Hard landings push a drone's front leg up into its fuselage with 460 N. The leg is bolted to a metal plate, 50 mm wide, which stands in a notch of a 4 mm cross frame. Design the reinforcement that goes on each face of that frame and spreads the load into the hull.

Heights are from the outside of the keel. The plate's top is at 14 mm. The floor's underside is at 32 mm, and the floor reaches 79 mm to each side. Side plates begin at 50 mm. The hull's inside lies 64, 100 and 112 mm from the middle at heights of 10, 32 and 49 mm. The interior is bonded, and water that gets in runs along the keel to a drain. Eighty pieces a year.

Between the plate and the floor there are only 18 mm of height, so strength has to come from thickness. Half the load, 230 N, acts about 60 mm inside the middle of the hull bond: 13.8 N m. The 4 mm frame alone would see about 65 MPa, too much for plywood. With 6 mm on each face the beam is 16 mm thick and sees about 16 MPa.

I cut both doublers by laser from birch plywood, which bonds to the frame as one beam. The lower outline follows the hull's bilges, where the load leaves, and is flat over the keel, so that water can pass. Both doublers are cut to the hull's narrower section in front, so the rear one stands about 1 mm off the hull, and thickened epoxy fills that gap. Once they are bonded, I seal all bare plywood with epoxy against the water. The notch fits the plate with 0.1 mm to each side. Small round reliefs in its upper corners keep a crack from starting there. Cheeks rise beside the floor's edges and end 1 mm below the side plates.

The model, in CadQuery:

```python
"""Leg doubler: x runs across the hull and y up, with the outside of the keel at y = 162; z is the thickness."""

import math
import cadquery as cq

HULL_WALL = 1.7
GLUE = 0.1
BOND = 0.18
WAIST = 265
FUSELAGE = [(-828, 0, 254, 254, 254, 2), (-820, 25, 235, 272, 255, 2), (-785, 49, 216, 288, 260, 2.2), (-735, 66, 204, 303, WAIST, 2.5),
            (-650, 87, 190, 323, WAIST, 2.7), (-530, 109, 176, 340, WAIST, 2.7), (-380, 124, 163, 352, WAIST, 2.6), (-220, 133, 157, 359, WAIST, 2.5),
            (0, 134, 156, 359, WAIST, 2.5), (230, 125, 161, 349, WAIST, 2.5), (400, 109, 168, 337, WAIST, 2.4), (550, 90, 175, 324, WAIST, 2.2),
            (705, 70, 184, 310, WAIST, 2.1), (895, 51, 197, 296, 255, 2), (1050, 40, 206, 286, 248, 2), (1176, 33, 213, 279, 246, 2)]
NOSE_Y = FUSELAGE[0][0]
DRAFT = 0.03
PLY = 4
END_RIB = 6
FRAME_Y = -365
FLOOR_Z = 198
FLOOR_HALF = 79
SIDE_Z = 212
LEG_PLATE = (50, 44, 6)
LEG_PLATE_RISE = 8


def smooth(rows, at, key=lambda v: v):
    """The row at a place between rows, on curves that never overshoot."""
    xs = [key(row[0]) for row in rows]
    rates = [[(q - p) / (x1 - x0) for p, q in zip(a[1:], b[1:])] for a, b, x0, x1 in zip(rows, rows[1:], xs, xs[1:])]
    slopes = [rates[0], *([2 * p * q / (p + q) if p * q > 0 else 0 for p, q in zip(a, b)] for a, b in zip(rates, rates[1:])), rates[-1]]
    k = max(0, min(len(rows) - 2, sum(x <= key(at) for x in xs) - 1))
    h = xs[k + 1] - xs[k]
    t = (key(at) - xs[k]) / h
    return [(1 + 2 * t) * (1 - t) ** 2 * a + t * (1 - t) ** 2 * h * p + t * t * (3 - 2 * t) * b + t * t * (t - 1) * h * q for a, b, p, q in zip(rows[k][1:], rows[k + 1][1:], slopes[k], slopes[k + 1])]


def arch_point(wide, high, full, angle, draft):
    r = (abs(math.cos(angle)) ** full + abs(math.sin(angle)) ** full) ** (-1 / full)
    rise = high * r * math.sin(angle)
    return (wide - draft * abs(rise)) * r * math.cos(angle), rise


def arch(wide, high, mid, full, draft):
    """Half a section from side to side, above its widest line or, with a negative height, below it."""
    points = [arch_point(wide, high, full, math.pi * k / 16, draft) for k in range(17)]
    tangents = [(-draft * abs(high) * math.pi / 16, way * high * math.pi / 16) for way in (1, -1)]
    return cq.Workplane("XY").spline([(x, z + mid) for x, z in points], tangents=tangents, parameters=list(range(17)), scale=False).close()


def station(y):
    return smooth(FUSELAGE, y, lambda v: math.sqrt(max(v - NOSE_Y, 0)))


def girth(y, inset):
    wide, low, _, mid, full = station(y)
    lean = [math.hypot(1, (b - a) * 5) for a, b in zip(station(y - 0.1), station(y + 0.1))]
    return arch(wide - inset * lean[0], low - mid + inset * lean[1], mid, full, DRAFT)


def window(x, low, high, width):
    return cq.Workplane("XY", origin=(x, (low + high) / 2, 0)).box(width, high - low, 2 * END_RIB)


def make_leg_doubler():
    """One on each face of the front leg's frame makes a beam of it between the leg plate and the floor."""
    thick = PLY + 2 * END_RIB
    y = min((FRAME_Y - thick / 2, FRAME_Y + thick / 2), key=lambda v: station(v)[0])
    keel = station(y)[1] + HULL_WALL + 4.5
    roof = round(station(FRAME_Y)[1]) + LEG_PLATE_RISE + LEG_PLATE[2] + GLUE
    half = LEG_PLATE[0] / 2 + GLUE

    # relief, so that no crack starts in the corners
    relief = (
        cq.Workplane("XY")
        .pushPoints([(way * (half + 0.6), roof - 1.5) for way in (-1, 1)])
        .circle(2)
        .extrude(END_RIB, both=True)
    )
    return (
        girth(y, HULL_WALL + BOND)
        .extrude(END_RIB / 2, both=True)
        .intersect(window(0, keel, SIDE_Z - 1, 400))
        .cut(window(0, FLOOR_Z - PLY - GLUE, 400, 2 * (FLOOR_HALF + GLUE)))
        .cut(window(0, roof - 40, roof, 2 * half))
        .cut(relief)
    )


result = make_leg_doubler()
```
